A spring keeps the ball joints of a picking robot closed. At each socket it hooks on a pin that is carried by two of these parts, one on each side, and they swing with the forearm.

- Pivot: a plastic bush of Ø8, pressed in over a length of 3; its Ø11 flange lies on the inner face. This hole is the datum.
- Spring pin: parallel to the pivot, 20 away, with an M3 thread in its end. The plate is screwed flat against it, and nothing may stand proud outside.
- Load: the spring pulls 280 N on the pair, and about 440 N when a cup is prised off its ball.
- Swing ±35°, up to three times a second; splashes and wiping.
- 3,600 a year.

At 3,600 a year this should be a flat blank with two holes, so it is laser cut from 3 mm 5052 sheet, which stands up to washing, and anodised black. A stamping tool would only pay at far larger numbers.

The outline is two circles joined by their tangents. Radius 8.5 round the Ø8 bush seat leaves a 4.5 mm rim and carries the whole Ø11 flange. Radius 5.5 is enough at the screw.

The M3 head is countersunk so that it lies flush. It goes 1.7 deep and leaves 1.3 under it, which is why the sheet is not thinner. The weakest section is there, about 20 mm². One plate carries 140 N, or 7 MPa, and 11 MPa when a cup is prised off.

A laser-cut hole is too rough for a pressed bush, so the seat is reamed, in the same jig that countersinks the screw hole. That also holds the 20 mm between them.

The model, in OpenSCAD:

```openscad
// Link plate.

$fn = 96;

CLEAR = 3.4;       // M3
SUNK_HEAD = 6.72;  // M3, ISO 10642
LEAD = 0.3;
LINK_L = 20;
LINK_T = 3;
LINK_EYE_R = 8.5;
LINK_END_R = 5.5;
BUSH_D = 8;
eps = 0.01;

// Round cutter about Z from (radius, z) points, going down from z = 0.
module hole_shape(points) {
    rotate_extrude()
        polygon(concat([[0, 1], [points[0][0], 1]], points));
}

// A tapped or reamed hole that runs out, with its lead-in.
module through(d, depth) {
    hole_shape([
        [d / 2 + LEAD, 0],
        [d / 2, -LEAD],
        [d / 2, -depth - eps],
        [0, -depth - eps]
    ]);
}

module countersunk(clear, head, depth) {
    hole_shape([
        [head / 2, 0],
        [clear / 2, (clear - head) / 2],
        [clear / 2, -depth - eps],
        [0, -depth - eps]
    ]);
}

module link_outline() {
    hull() {
        circle(r = LINK_EYE_R);
        translate([LINK_L, 0])
            circle(r = LINK_END_R);
    }
}

module link() {
    difference() {
        linear_extrude(height = LINK_T)
            link_outline();
        rotate([180, 0, 0])
            through(BUSH_D, LINK_T);
        translate([LINK_L, 0, LINK_T])
            countersunk(CLEAR, SUNK_HEAD, LINK_T);
    }
}

link();
```
